In a thumb-pressed corner rounder the moving cutter shears paper and 0.3 mm card over a fixed die, with up to 260 N on it when it stalls; 100,000 are needed a year. All sizes are in mm from the hinge axis, y rearward: the die's face lies 13.4 above the axis, its 10 radius nose is centred at y 21.9, and its flanks run forward at 45°, while the cutter is carried on a flat seat, z 10.6 from the axis, that slopes from 10° at rest to 4° when pressed. On that seat, pegs at (±10, 33.5), which taper from 2.06 at the root to 1.85 at the tip, and 2.2 screws at (±14.7, 27.9) hold it, a backstop of 39.64 radius about the axis takes its thrust, walls stand at x ±19.4, and the gap to the die must stay near 0.03. The hinge floats 0.5 each way fore and aft, so that the backstop places the cutter; each die is then set to the cutter with a 0.04 feeler and clamped.

A flat plate on the sloping seat meets the die at two travelling points, like two pairs of scissors, so no forming is needed. I blank it from 1.2 mm stainless steel 420, harden it, then grind the notch and the back.

With that thickness the cutting edge, on the lower face, lies at z = 9.4. The notch is drawn through points whose arcs about the hinge pass the die's face 0.03 mm outside the die's edge. A plain copy of the nose would not keep that gap on a tilted plate. A 60° bevel relieves the steel above the edge.

The back lies at y = 38.5. Its radius is √(38.5² + 9.4²) = 39.63 mm, which leaves 0.01 mm to the backstop, and it is ground to 75° to lie nearly flat there. The plate is 37.8 mm wide, 0.5 mm clear of each wall, and keeps 5.2 mm of steel behind the apex on its lower face and 4.2 mm on its upper. Holes of 2.0 mm locate on the pegs; those for the screws are 2.4 mm and only clamp.

The model, in FreeCAD:

```python
"""Blade. x and y are measured from the hinge axis, along the seat; z = 0 is the lower face, 9.4 above the axis.

DECK_Z, HINGE_Y, HINGE_Z, FACE_Z and CENTRE_Y are measured on the base, from the floor under the corner of the sheet.
"""

import FreeCAD as App
import Part
from FreeCAD import Vector
from math import atan2, cos, radians, sin, sqrt, tan

DECK_Z = 21
HINGE_Y, HINGE_Z = -36, 7.5
CUT_R, STEEL_T = 10, 1.2
FACE_Z = DECK_Z - 0.1  # the die's face stays under the deck on which the sheet lies, so that the sheet doesn't catch
EDGE_ANGLE = 60  # ground bevel of both cutting edges
CENTRE_Y = -CUT_R * sqrt(2)
TIP_ROUND = 0.7  # the pointed tips of die and blade are rounded for the blanking punch
KNOB_X = 14.7
KNOB_Y = 27.9
BLADE_Z, BLADE_X = 9.4, 18.9
BLADE_REAR, BLADE_CORNER, BLADE_ROUND, BACK_ANGLE = 38.5, 48, 3, 75  # the back is ground to lie nearly flat on the backstop
FLANK_X = (13, 21)  # where the arcs of the notch's flanks end
LOCK_X, LOCK_Y, LOCK_D = 10, 33.5, 2  # pegs that place the blade
CUT_GAP = 0.03
TAPPER_HOLE = 2.4
RELIEF = STEEL_T / tan(radians(EDGE_ANGLE))


def pair(x, y=0):
    return [Vector(x, y, 0), Vector(-x, y, 0)]


def on_blade(x, y):
    """The point of the blade's underside that swings through this point of the die's face."""
    return x, sqrt((y - HINGE_Y) ** 2 + (FACE_Z - HINGE_Z) ** 2 - BLADE_Z ** 2)


def notch(z=0, grow=0):
    """The blade's edge. Its arcs follow the die's edge, so that the two keep one gap from the horns to the apex."""
    out = CUT_GAP + grow
    arc = [((CUT_R + out) * sin(radians(a)), CENTRE_Y + (CUT_R + out) * cos(radians(a))) for a in (0, 30, 45)]
    points = [on_blade(x, y) for x, y in arc + [(x, out * sqrt(2) - x) for x in FLANK_X]]

    # middles of the arcs, each tangent to the one before; the first leaves the apex along x
    middles, heading = [], 0
    for (x0, y0), (x1, y1) in zip(points, points[1:]):
        chord = atan2(y1 - y0, x1 - x0)
        bulge = tan((chord - heading) / 2) / 2
        middles.append(((x0 + x1) / 2 + bulge * (y1 - y0), (y0 + y1) / 2 - bulge * (x1 - x0)))
        heading = 2 * chord - heading

    def right(point):
        return Vector(point[0], point[1], z)

    def left(point):
        return Vector(-point[0], point[1], z)

    apex, *ends = points
    flank = list(zip(middles[1:], ends, ends[1:]))
    corner = (FLANK_X[-1], 0)
    plan = [Part.LineSegment(left(corner), left(ends[-1]))]
    for middle, inner, outer in reversed(flank):
        plan.append(Part.Arc(left(outer), left(middle), left(inner)))
    plan.append(Part.Arc(left(ends[0]), right(apex), right(ends[0])))
    for middle, inner, outer in flank:
        plan.append(Part.Arc(right(inner), right(middle), right(outer)))
    plan.append(Part.LineSegment(right(ends[-1]), right(corner)))
    plan.append(Part.LineSegment(right(corner), left(corner)))
    return Part.Wire([curve.toShape() for curve in plan])


def notch_between(*levels):
    """All that lies in front of the notch between two heights; each is given with how far the notch is grown there."""
    return Part.makeLoft([notch(z, grow) for z, grow in levels], True, True)


def upright_edges(shape):
    """The edges that run through the thickness, front ones first."""
    upright = [e for e in shape.Edges if abs(e.Vertexes[0].Z - e.Vertexes[-1].Z) > STEEL_T / 2]
    return sorted(upright, key=lambda e: e.Vertexes[0].Y)


thickness = Vector(0, 0, STEEL_T)
outline = Part.makePolygon([
    Vector(-BLADE_X, 0, 0),
    Vector(BLADE_X, 0, 0),
    Vector(BLADE_X, BLADE_CORNER - BLADE_X, 0),
    Vector(BLADE_CORNER - BLADE_REAR, BLADE_REAR, 0),
    Vector(BLADE_REAR - BLADE_CORNER, BLADE_REAR, 0),
    Vector(-BLADE_X, BLADE_CORNER - BLADE_X, 0),
    Vector(-BLADE_X, 0, 0),
])
blade = Part.Face(outline).extrude(thickness)
blade = blade.makeFillet(BLADE_ROUND, upright_edges(blade)[2:])  # all but the two front corners
blade = blade.cut(Part.Face(notch()).extrude(thickness))
blade = blade.makeFillet(TIP_ROUND, upright_edges(blade)[:2])  # the two tips
for point in pair(KNOB_X, KNOB_Y):
    blade = blade.cut(Part.makeCylinder(TAPPER_HOLE / 2, STEEL_T, point))
for point in pair(LOCK_X, LOCK_Y):
    blade = blade.cut(Part.makeCylinder(LOCK_D / 2, STEEL_T, point))

# bevels of the back and of the cutting edge
back = Part.Face(Part.makePolygon([
    Vector(-BLADE_X, BLADE_REAR, 0),
    Vector(-BLADE_X, BLADE_REAR + 1, 0),
    Vector(-BLADE_X, BLADE_REAR + 1, 2 * STEEL_T),
    Vector(-BLADE_X, BLADE_REAR - 2 * STEEL_T / tan(radians(BACK_ANGLE)), 2 * STEEL_T),
    Vector(-BLADE_X, BLADE_REAR, 0),
])).extrude(Vector(2 * BLADE_X, 0, 0))
blade = blade.cut(back).cut(notch_between((0, 0), (STEEL_T, RELIEF)))

result = blade
Part.show(result)
```
